One piece has to clamp a sprayer's boom block between two plates and also bring liquid to it. Heights are from the boom's axis.

- Lower plate: −35 to −32 mm. Boom block: −32 to 26 mm, with a 16 mm bore. Upper plate: 26 to 29 mm. Plate holes: 16.3 mm.
- Above the upper plate sits the feed block, with an M16 × 1.5 thread 20 mm deep. Liquid comes from there.
- The boom opens into the side of the bore at height 0, and must be fed at whatever angle this piece comes tight.
- A nozzle with a G1/4 stem, 9 mm long, screws in from below.
- The bore's lower end must be sealed with a 12.5 × 2 O-ring. The upper joints have their own seals.
- 3 bar; 1.2 L/min to the boom and 0.4 L/min to the nozzle.
- Clamping force about 3 kN, set with a spanner.
- 40 a year.

A hollow bolt of the banjo type does both jobs. It is turned from 6061-T6, 97.5 mm long, and painted round the outside of the head only. The head's bearing face, the shank, the bore and both threads are masked: the 15.95 mm shank has 0.05 mm of play in the block, and a coat 0.05 mm thick would add 0.1 mm to its diameter.

A 7 mm bore runs right through. It carries 1.6 L/min at 0.7 m/s, so little pressure is lost. At the boom's height the shank is waisted to 13 mm over 9 mm, and a 5 mm cross hole feeds the ring-shaped gap. Liquid then reaches the boom at any angle.

The waist is also the weakest section: 94 mm² less 30 mm² for the cross hole. 3 kN gives 47 MPa.

Below the waist is a groove of 12.8 mm diameter. In the 16 mm bore that leaves 1.6 mm for the 2 mm O-ring, a squeeze of a fifth. The 25 mm head bears under the lower plate. It has flats for a 22 mm spanner, and the G1/4 thread for the nozzle in its end. The top has 17 mm of M16 × 1.5, with a relief below it so that the thread runs out clear of the plates.

The model, in CadQuery:

```python
"""Boom stem."""

import cadquery as cq

BOW_Z = 289
RAIL_H = 20
BOOM_Z = 240
CARRIER_T = 3
CARRIER_TOP = BOW_Z - RAIL_H
CARRIER_LOW = 208
STEM_HEAD = 16
STEM_THREAD = 17
STEM_TOP = CARRIER_TOP - BOOM_Z + STEM_THREAD + 0.5
G14, G14_PITCH = 13.16, 1.337  # G1/4 pipe thread


def steps(z, *runs):
    """Corners of a stepped shaft that starts at z; each run is (diameter, where it ends)."""
    corners = []
    for d, end in runs:
        corners += [(d / 2, z), (d / 2, end)]
        z = end
    return corners


# A banjo bolt: it clamps the boom block, and feeds the middle nozzle and, round its waist, the boom, at whatever angle it comes tight
low, top = CARRIER_LOW - CARRIER_T - BOOM_Z, STEM_TOP
bottom = cq.Workplane("XY", origin=(0, 0, low - STEM_HEAD))

shank = (
    cq.Workplane("XZ")
    .polyline([
        (0, low),
        *steps(low, (15.95, -15.4), (12.8, -12.6), (15.95, -4.5), (13, 4.5), (15.95, top - STEM_THREAD - 3), (13.6, top - STEM_THREAD), (16, top)),
        (0, top),
    ])
    .close()
    .revolve(360, (0, 0, 0), (0, 1, 0))
    # lead-in chamfers on the outside corners
    .edges("%CIRCLE")
    .filter(lambda e: e.radius() > 7.9 and e.Center().z > low + 1)
    .chamfer(0.4)
)

head = bottom.circle(25 / 2).extrude(STEM_HEAD).edges("%CIRCLE").chamfer(0.4)
flats = bottom.pushPoints([(0, -13), (0, 13)]).rect(30, 4).extrude(STEM_HEAD - 4)

# A blind thread, and its tap drill two and a half pitches deeper
thread = bottom.circle(G14 / 2).extrude(10)
tap_drill = bottom.circle(round((G14 - G14_PITCH) * 20) / 20 / 2).extrude(10 + 2.5 * G14_PITCH)

bore = bottom.circle(7 / 2).extrude(top - low + STEM_HEAD)
cross_hole = cq.Workplane("YZ").circle(5 / 2).extrude(10, both=True)

result = (
    head.cut(flats)
    .union(shank)
    .cut(bore)
    .cut(tap_drill)
    .cut(thread)
    .cut(cross_hole)
)
```
